- Couples a chainsaw starter's rotor to the engine during a pull, and folds away afterwards.
- Datum: rotor axis, x through the pivot; heights from the crankcase face, mm.
- Pivot seat in the rotor: 8.3 across at x = 15, open below, closed at height 20.2.
- Swing: 60°. Folded, everything stays within radius 26.
- Engine's tooth: radial face at radii 28 to 33, up to height 12. When driving it lies 21° ahead of the x axis and pushes with 410 N. The teeth's sloping backs must push the pawl in when the engine fires.
- Backing in the rotor: a flat face 4 behind the pivot's axis, at 10° to x, out to radius 27.
- Steering clip: a channel 3.4 wide at heights 4.5 to 5.9, guiding a point 6 from the pivot.
- Oil, dust, -30 to 70 °C.
- 50,000 a year.

The tooth pushes with a lever of 30 - 15 × cos 21° = 16 mm about the pivot, or 6.6 N·m. A shoulder on the pawl carries this on the rotor's backing. It is straight up to 9.3 mm from the pivot, so it presses with about 700 N, and its end is rounded by 4 mm. Its contact edge will bed in slightly at full load.

PA6-GF30 is strong enough by estimate, to be tested, and lets pivot, blade and peg be moulded as one. The blade is 5.8 mm high. Its slanted driving face lies flat on the tooth, and the ramp behind its tip lets overrunning teeth push it in.

The pivot is 8 mm across and 7.7 mm long; its end limits the upward play. A 3 mm peg, 6 mm from the pivot, runs in the clip's channel with 0.4 mm to spare. A pocket in the blade and a bore in the pivot keep the walls even.

The part in CadQuery (millimetres):

```python
"""Pawl. A blade with a slanted driving face, a shoulder for the backing, and a ramp behind its tip for the overrunning teeth.
The pivot's axis at the blade's top is the origin; the pivot's end limits the end play."""

from math import cos, radians, sin, tan
import cadquery as cq

mould_draft = 0.6
pivot_x = 15
pivot_l = 7.7
heel_r = 4
pawl_h = 5.8
pawl_wall = 2.4
tip_r, tip_angle, back_l = 32.5, 21, 15  # swung out, the pawl's driving face lies along this radius of the rotor, flat on the tooth
back_angle = 45
back_round = 4
pawl_core = [(6, -1), (4.3, -5.5), (8, -7.3), (14.5, -6)]
pawl_folded, pawl_swing, stop_l, peg_at, peg_d, peg_h = 115, 60, 11.8, 6, 3, 2.6
pawl_out = radians(pawl_folded - pawl_swing)
face_angle = pawl_folded - pawl_swing - tip_angle  # of the driving face to the pawl's length
pawl_tip = (
    tip_r * cos(radians(face_angle)) - pivot_x * cos(pawl_out),
    -tip_r * sin(radians(face_angle)) + pivot_x * sin(pawl_out),
)


def slope(angle):
    return tan(radians(angle))


def pawl_pocket():
    """It cores the blade out to an even wall."""
    plan = cq.Sketch().polygon([*pawl_core, pawl_core[0]]).vertices().fillet(1.2).reset()
    return cq.Workplane("XY").placeSketch(plan).extrude(pawl_wall - pawl_h, taper=2)


back = radians(back_angle)
heel = (-heel_r / slope(back_angle / 2), heel_r)  # the corner that the heel rounds off about the pivot
shoulder = (stop_l * cos(back) - heel_r * sin(back), -stop_l * sin(back) - heel_r * cos(back))
face_foot = (pawl_tip[0] - (heel_r - pawl_tip[1]) / slope(face_angle), heel_r)
blade = (
    cq.Sketch()
    .polygon([heel, shoulder, (back_l, -2 * heel_r), pawl_tip, face_foot, heel])
    .vertices("not (<X or <Y)")
    .fillet(0.6)
    .reset()
    .vertices("<Y")
    .fillet(back_round)
    .reset()
    .vertices("<X")
    .fillet(heel_r)
    .reset()
)
lean = pivot_l * slope(mould_draft)
pivot = cq.Solid.makeCone(heel_r, heel_r - lean, pivot_l)
peg = cq.Workplane("XY", origin=(peg_at, 0, -pawl_h - peg_h)).circle(peg_d / 2).extrude(peg_h)
bore = cq.Solid.makeCone(heel_r / 2, heel_r / 2 - 2 * lean, pawl_h + pivot_l - 2, pnt=cq.Vector(0, 0, -pawl_h))
pawl = (
    cq.Workplane("XY")
    .placeSketch(blade)
    .extrude(-pawl_h, taper=mould_draft)
    .union(cq.Workplane(obj=pivot))
    .union(peg)
    .cut(cq.Workplane(obj=bore))
    .cut(pawl_pocket())
)

result = pawl
```
